A sliding leg on a subsea crawler runs through a plastic guide that must be held to a welded aluminium frame. Two of these shelves lie one on the other, and each surrounds one guide block, 120 mm square, 20 mm high, with 11 mm corners, centred on the leg. The frame post is 100 mm wide and 76 mm deep; its near face lies 82 mm inboard of the leg's centre. Clamp plates above and below the pair are joined by four M8 bolts at ±78 mm along the vehicle and ±50 mm across it. In a hard landing the leg presses toward the post with 38 kN, shared by the two shelves, in sea water. We need 16 a year.

The shelf has to pass 19 kN from the guide straight into the post, and it is welded there, so it is 6061 plate like the frame. At 20 mm it is as thick as its guide block. Laser cutting gives the whole outline and the holes at once. In plate this thick it strays by some tenths of a millimetre and leaves a slanting edge, which is too coarse for the window: that is cut 1 mm small a side, then milled to size. The model still has the window at its finished size, without that allowance for the laser.

The window is 120.3 mm square, which leaves 0.15 mm a side round the block. Its 10 mm corners clear the block's 11 mm ones. Two arms reach back along the post's sides for its full 76 mm depth, so the weld runs along three faces and resists twisting better than a butt weld on the front alone. They taper to 21 mm at the tips. The notch between them is 102 mm wide: at 100 mm, exactly like the post, a bar slightly over size wouldn't go in. The welds bridge the 1 mm a side. Between window and post 22 mm of plate remains, loaded in compression. The four bolt holes are 9 mm, in side walls 40 mm wide.

The part in OpenSCAD (millimetres):

```openscad
// Leg shelf.

$fn = 96;

CLEAR = 9;  // for M8
PLATE = 20;
BOX = 76;
OUTER_Y = 820;
SIDE_Y = OUTER_Y + BOX / 2;
LEG_Y = 940;
GUIDE = 120;
GUIDE_BOLTS = [for (x = [-78, 78], y = [-50, 50]) [x, y]];
LEG_POST = 100;
POST_GAP = 1;  // each side of the post, for a bar over size; the welds bridge it

function unit(v) = v / norm(v);

// The points of a corner between its neighbours, rounded where radius > 0.
function corner(before, here, after, radius) =
    let (
        back = unit(before - here),
        on = unit(after - here),
        half = acos(back * on) / 2,
        centre = here + unit(back + on) * radius / sin(half),
        first = here + back * radius / tan(half) - centre,
        start = atan2(first.y, first.x),
        turn = 180 - 2 * half,
        steps = ceil($fn * turn / 360)
    )
    radius == 0 ? [here] :
    [for (i = [0 : steps])
        let (a = start + turn * i / steps)
        centre + radius * [cos(a), sin(a)]];

// A face inside corners [x, y, radius], counterclockwise.
module outline(corners) {
    n = len(corners);
    marks = [for (c = corners) [c[0], c[1]]];
    polygon([
        for (k = [0 : n - 1])
            each corner(marks[(k + n - 1) % n], marks[k], marks[(k + 1) % n], corners[k][2])
    ]);
}

module oblong(size, radius) {
    offset(r = radius)
        square(size - 2 * radius, center = true);
}

// The inboard edge of a shelf, from -X to +X, which is notched for the post.
function round_post(reach) =
    let (
        back = OUTER_Y - BOX / 2 - LEG_Y,
        face = SIDE_Y - LEG_Y,
        half = LEG_POST / 2 + POST_GAP
    )
    [
        [-reach, face, 20],
        [-half - 21, back, 0],
        [-half, back, 0],
        [-half, face, 0],
        [half, face, 0],
        [half, back, 0],
        [half + 21, back, 0],
        [reach, face, 20]
    ];

module shelf() {
    linear_extrude(height = PLATE, center = true)
        difference() {
            outline(concat(round_post(100), [[100, 88, 20], [-100, 88, 20]]));
            oblong(GUIDE + 0.3, 10);
            for (at = GUIDE_BOLTS)
                translate(at)
                    circle(d = CLEAR);
        }
}

shelf();
```
